The keypad film of a bench instrument has open fields for a display and four signal lamps. Something clear has to shut them from below, so that spilled water or ethanol stays out of the electronics. 3,000 a year are needed.

Zero is the film's centre, x to the right and y up the panel. The film's fields are 61 x 36 mm at (0, 15.5) and four 3 mm holes at x -41, y 10, 19, 28 and 37. Under them the 3 mm housing wall has larger openings: 71 x 47.5 mm and four of 6 mm, on the same centres. The film lies in a recess 0.3 mm deep in that wall. The housing will get a recess to suit your part.

The display's face lies 1.4 mm below the film's underside and must not be touched. Four raised keys reach up to y -26 and have to move freely. The film itself extends to x ±77 and y ±52.

One flat pane can shut all five fields, which leaves a single edge to seal. I cut it from clear PET sheet with a steel-rule die. PET stands being wiped with ethanol, which can craze acrylic.

The pane measures 90 x 57 mm and is centred at (-3.5, 15.5). It overlaps the housing's openings by at least 4 mm all round, enough for a continuous line of glue, and the film bonds to its upper face. Its lower edge is at y -13, 13 mm away from the keys.

The thickness is 1 mm. That leaves 0.4 mm to the display's face and, with the film's recess, still keeps more than half of the 3 mm housing wall underneath. The corners are rounded to 1 mm.

CAD program (CadQuery, mm):

```python
"""Display window. The origin is the centre of its underside, which sits at (-3.5, 15.5) from the film's centre."""

import cadquery as cq

SCREEN_SIZE = (90, 57)
SCREEN_T = 1


result = (
    cq.Workplane("XY")
    .rect(*SCREEN_SIZE)
    .extrude(SCREEN_T)
    .edges("|Z")
    .fillet(1)
)
```
